On a floor-cleaning robot's nose, just under its lid, a depth camera looks forward and down at the floor. Design the hood that shields it from splashes and trolleys. The body has an upright flat there; the middle of the flat's lower edge is the datum. Below it the body bulges 25 mm forward. Two 4.5 mm holes through the flat lie 44 mm up and 42 mm to either side, reached from inside.

The camera is 50 mm wide, reaches 51 mm ahead, and spans from 17 mm below the datum to 10 mm above, with a foot up to 25 mm; its view must stay open. The lid's underside passes 73 mm above the datum and falls 8 degrees forward. The hood must stay within 140 mm of the flat, so that the bumper touches first. 2,000 a year.

This is a thin, rounded shell in view of the public, and it gets knocked: ABS, injection moulded, with walls of about 3 mm.

The form grows steadily from a small tip, 60 mm ahead of the flat, to wide flanks that wrap round the body's nose. Every section is larger than the one before it, so the shell draws off its core straight along the robot's length without slides. The tip stays well behind the bumper.

A window of 58 × 18 mm, centred 8 mm below the datum, leaves 4 mm beside the camera at each end. The rear edge follows the body with a gap of 0.5 mm. The top edge follows the lid's slope, also 0.5 mm below it, so the lid closes freely.

Two bosses, 8 mm across where they meet the flat, take tapping screws from inside the body, so no screw shows or can be undone from outside. Their roots have a 1 mm radius against cracking.

CAD program (build123d, mm):

```python
"""Beak: the hood over the nose camera. The nose points to -x, and z is the height above the floor; the brief's datum lies at (-244, 0, 846)."""

import functools
import math
from build123d import *

SIDES = (-1, 1)
UP = (0, 0, 1)
FORE = (-1, 0, 0)
SKIN = [(200, 342, 340, 258), (590, 299, 335, 236), (980, 252, 280, 182)]  # z, nose, tail, half width
SKIN_FULLNESS = (2, 2.25)  # front and rear half; 2 is an ellipse
COVER_WALL = 3
ROOT_R, BOSS_ROOT_R = 1.5, 1  # inside corners of the moulded covers, and the roots of their bosses
DECK_Z, DECK_SLOPE = 952, 8  # the body's top, at x = 0
TOP = Location((0, 0, DECK_Z), (0, -DECK_SLOPE, 0))
BEAK_SEAT = (-244, 846)  # x and lower edge of the flat under the beak
LID_GAP = 1
BEAK_ROWS = [(-304, 36, 851, 866), (-294, 48, 835, 876), (-278, 66, 816, 893), (-256, 87, 802, 913), (-220, 112, 795, 922), (-170, 146, 790, 928)]  # x, half width, bottom, top
BEAK_BOSSES = [(s * 42, 890) for s in SIDES]
BEAK_END = [(-251, 826), (-227, 889), (-207, 912)]  # x, z on the arc where its sides end, 2 thick
BEAK_WINDOW = (838, 58, 18)  # z, width, height


def at(point, way=UP, x=None):
    """A place whose z points along way."""
    return Location(Plane(origin=point, x_dir=x, z_dir=way))


def through(points, arcs=1):
    """A smooth closed outline, in one or several arcs."""
    points, count = [Vector(p) for p in points], len(points)
    if arcs == 1:
        return Wire([Edge.make_spline(points, periodic=True, parameters=list(range(count + 1)))])
    step, way = count // arcs, lambda k: (points[(k + 1) % count] - points[k - 1]) / 2
    return Wire([Edge.make_spline([points[(k + i) % count] for i in range(step + 1)], [way(k), way(k + step)], parameters=list(range(step + 1)), scale=False) for k in range(0, count, step)])


def oval(nose, tail, half, fullness, middle=0, count=28):
    points = []
    for k in range(count):
        c, s = math.cos(2 * math.pi * k / count), math.sin(2 * math.pi * k / count)
        n = fullness[c > 0]
        r = (abs(c) ** n + abs(s) ** n) ** (-1 / n)
        points.append(Vector(middle + (tail if c > 0 else nose) * r * c, half * r * s))
    return points


def inset(points, by, z):
    """An anticlockwise outline, moved inward and set at height z."""
    ways = [(points[(k + 1) % len(points)] - points[k - 1]).normalized() for k in range(len(points))]
    return [(p.X - by * w.Y, p.Y + by * w.X, z) for p, w in zip(points, ways)]


def skin_plan(z):
    weights = [math.prod((z - b[0]) / (a[0] - b[0]) for b in SKIN if b is not a) for a in SKIN]
    return oval(*(sum(w * row[i] for w, row in zip(weights, SKIN)) for i in (1, 2, 3)), SKIN_FULLNESS)


@functools.cache
def skin(depth=0):
    """The egg-shaped hull that body and covers are cut from, or a smaller one that far inside it."""
    return Solid.make_loft([through(inset(skin_plan(z), depth, z)) for z in range(150, 1031, 220)])


@functools.cache
def beak_hull(wall=0):
    sections = []
    for k, (x, half, low, high) in enumerate(BEAK_ROWS):
        half, low, high, lean = half - 1.25 * wall, low + 1.3 * wall, high - 1.2 * wall, (high - low) / 9
        with BuildSketch(Plane.YZ.offset(x + wall * (k == 0))) as section:
            grow = 0.9 * wall * (k == 0)
            Polygon((lean - half - grow, low - 1.6 * grow), (half - lean + grow, low - 1.6 * grow), (half + grow, high + grow), (-half - grow, high + grow), align=None)
            fillet(section.vertices().group_by(Axis.Y)[-1], 2 + (high - low) / 30)
            fillet(section.vertices().group_by(Axis.Y)[0], (high - low) / 4)
        sections.append(section.sketch.face().outer_wire())
    return Solid.make_loft(sections)


def across(face, ys=(-400, 400)):
    """A prism along y on an outline of (x, z)."""
    return Solid.extrude(Plane.XZ.offset(-ys[0]) * face, (0, ys[1] - ys[0], 0))


def swept_outline(arc, points, radii):
    """An arc through three points, closed by straight lines through further points; radii are for the arc's end and those points."""
    with BuildSketch() as sketch:
        with BuildLine():
            ThreePointArc(*arc)
            Polyline(arc[-1], *points, arc[0])
        make_face()
        for point, radius in zip([arc[-1], *points], radii):
            if radius:
                fillet(sketch.vertices().sort_by_distance((*point, 0))[0], radius)
    return sketch.face()


def pocket(plane, length, width, corner, draft, way=None, reach=70):
    """A body with a floor on the plane, widening by the draft toward the mould's pull (way, if that is not the plane's normal)."""
    more = reach * math.tan(math.radians(draft))
    faces = []
    for far, grow in ((0, 0), (reach, more)):
        with BuildSketch() as section:
            if 2 * corner < width:
                RectangleRounded(length + 2 * grow, width + 2 * grow, corner + grow)
            elif length > width:
                SlotOverall(length + 2 * grow, width + 2 * grow)
            else:
                Circle(width / 2 + grow)
        faces.append(Plane(plane.origin + Vector(way or plane.z_dir) * far, plane.x_dir, plane.z_dir) * section.face())
    if way:
        return Solid.make_loft([face.outer_wire() for face in faces], True)
    return Solid.extrude_taper(-faces[1], plane.z_dir * -reach, draft) if draft > 0 else Solid.extrude_taper(faces[0], plane.z_dir * reach, -draft)


def concave(shape, edge):
    a, b = (face.normal_at(edge @ 0.5) for face in shape.faces() if any(edge.is_same(e) for e in face.edges()))
    return shape.is_inside(edge @ 0.5 + (a - b).normalized() * 0.2)


@functools.cache
def beak_seat(gap=0.5):
    """What the beak lies against: the body's nose with its flat."""
    with BuildPart() as seat:
        add(skin(-gap))
        add(Solid.make_box(60, 300, 100, Plane((BEAK_SEAT[0] - gap - 60, -150, BEAK_SEAT[1] + 30))), mode=Mode.SUBTRACT)
    return seat.part


def screw_bosses(cover, places, hull):
    """Bosses for tapping screws, from the places out to the wall, and their core holes."""
    bosses = [p * Solid.make_cone(4, 4.5, 50) & hull(COVER_WALL / 2) for p in places]
    bores = [p * Solid.make_cone(1.7, 1.3, 50) & hull(COVER_WALL - 0.8) for p in places]
    add(bosses)
    fillet([e for e in cover.edges(Select.NEW) if concave(cover.part, e)], BOSS_ROOT_R)
    add(bores, mode=Mode.SUBTRACT)


def beak_end():
    return across(swept_outline(BEAK_END, [(BEAK_END[2][0], 940), (0, 940), (0, BEAK_END[0][1])], []))


def beak_window():
    z, width, height = BEAK_WINDOW
    return pocket(Plane((-276, 0, z), (0, 1, 0), FORE), width, height, 5, 2, reach=40)


with BuildPart() as room:
    add(beak_hull(COVER_WALL))
    fillet(room.faces().sort_by(Axis.X)[0].edges(), ROOT_R)
with BuildPart() as beak:
    add(beak_hull())
    add(room.part, mode=Mode.SUBTRACT)
    add([beak_seat(), beak_window(), beak_end()], mode=Mode.SUBTRACT)
    split(bisect_by=Plane(TOP).offset(LID_GAP / 2), keep=Keep.BOTTOM)
    screw_bosses(beak, [at((BEAK_SEAT[0], *p), FORE) for p in BEAK_BOSSES], beak_hull)

result = beak.part
```
